Carry the upper bearing of a lift's ball screw, 8 × 22 × 7 mm, above a steel bridge. The bridge has a seat 36 mm across and 6 deep, with a 30 mm hole on through it. At full lift the screw's nut, 28 mm across, comes up through that hole to 8 mm above the seat's floor, and it must touch nothing. Other parts sweep past 20 mm above the same floor, and a 40 mm hole in the deck comes down round the housing. The bearing only steadies the screw sideways and must take up its own height. Clean-room air, 300 robots a year with one each.

The nut needs the space where a bearing would normally sit, so the housing lifts the bearing over it. It is a turned stainless ring, 18 mm high, which stays 2 mm under the parts that sweep past.

From below, a 30 mm bore runs 11 mm up. The nut stops at 8, which leaves 3 mm. Above it the bore narrows to 22.04 mm for the bearing's 7 mm. That slip fit lets the bearing find its height before it is bonded, so the screw is not strained lengthwise.

The outside is 36.05 mm, a press fit of 0.05 in the seat, which needs no screws or flange. It leaves about 2 mm all round in the deck's hole. One bar-turned piece gives the outside and both bores.

CAD program (FreeCAD, mm):

```python
"""Top housing. Pressed into the bridge, it holds the screw's 608 bearing so high that the ball nut rises through the bridge, with 3 to spare.
The bearing finds its own height in it, and is bonded there."""

import FreeCAD as App
import Part
from FreeCAD import Vector

LEAD_IN = 0.5
PLAY = 0.04  # the bearing's bore is so much wider than the bearing
NUT_WAY_D = 30
TOP_HOUSING_D = 36
TOP_HOUSING_H = 18


def turned(profile, edge=LEAD_IN):
    """Revolves (r, z) corners, listed anticlockwise, with a chamfer on each outside corner."""
    corners = [Vector(x, 0, z) for x, z in profile]
    points = []
    for before, p, after in zip(corners[-1:] + corners[:-1], corners, corners[1:] + corners[:1]):
        back, ahead = before - p, after - p
        size = min(edge, 0.4 * back.Length, 0.4 * ahead.Length)
        if back.cross(ahead).y > 0:
            points += [p + back * (size / back.Length), p + ahead * (size / ahead.Length)]
        else:
            points.append(p)
    half = Part.Face(Part.makePolygon(points + points[:1]))
    return half.revolve(Vector(0, 0, 0), Vector(0, 0, 1), 360)


TOP_BEARING = (8, 22, 7)

seat, r, way = (TOP_BEARING[1] + PLAY) / 2, (TOP_HOUSING_D + 0.05) / 2, TOP_HOUSING_H - TOP_BEARING[2]
housing = turned([(NUT_WAY_D / 2, 0), (r, 0), (r, TOP_HOUSING_H), (seat, TOP_HOUSING_H), (seat, way), (NUT_WAY_D / 2, way)])

result = housing
Part.show(result)
```
